Seen from above, a delivery robot's round base shows an open slit between its thin outer wall and the lid of the frame inside. Design the piece that covers this slit on the rear half and stiffens the wall's top edge.

The datum is that top edge. The wall is 1 mm steel, with radii of 264 and 265 mm. The frame's lid has a radius of 232 mm, and its top lies 5 mm below the datum. Screw heads on it stand up to 3.3 mm high. The wall half, with your piece on it, slides in horizontally over the lid.

Afterwards it is held by M5 screws driven from above, on a radius of 208 mm, with heads 9.5 mm across. Four pillars reach out to a radius of 206.3 mm. The front half has its own cover, and the two should meet with a gap of 0.5 mm.

Hands touch the piece. 300 a year.

A flat half ring covers the slit and turns the wall's limp edge into an angle section.

Its outer radius is 265 mm, flush with the wall, so the weld can be dressed smooth. The inner radius is 220 mm. That overlaps the lid by 12 mm, which hides the slit from a slanting view, and leaves 7 mm beside the M5 heads for driving them from above. A ring more than 7 mm wider would begin to cover those screws.

The sheet is 1 mm DC01, like the wall, so both sides of the weld heat alike. Its underside lies on the wall's edge, 5 mm above the lid and 1.7 mm higher than the 3.3 mm screw heads, so the half slides in freely.

The ends stop 0.25 mm short of the middle line, half of the gap. The blank is only laser cut; its edges are broken 0.2 mm before coating.

The model, in CadQuery:

```python
"""Top ring."""

import cadquery as cq

SKIN = 1
SKIN_EDGE = 0.2
WIDTH = 530
DRUM_R = WIDTH / 2
RING_R = 220
SEAM = 0.5


def break_edges(part, size):
    """Chamfers the outline of a flat sheet, on both faces. With a size of 0 it stays as the laser cuts it."""
    return part.faces("|Z").edges().chamfer(size) if size else part


edge = SKIN_EDGE

top = (
    cq.Workplane("XY")
    .circle(DRUM_R)
    .circle(RING_R)
    .extrude(SKIN)
    .cut(
        cq.Workplane("XY")
        .box(2 * WIDTH, WIDTH, SKIN, centered=(True, False, False))
        .translate((0, -SEAM / 2, 0))
    )
)

result = break_edges(top, edge)
```
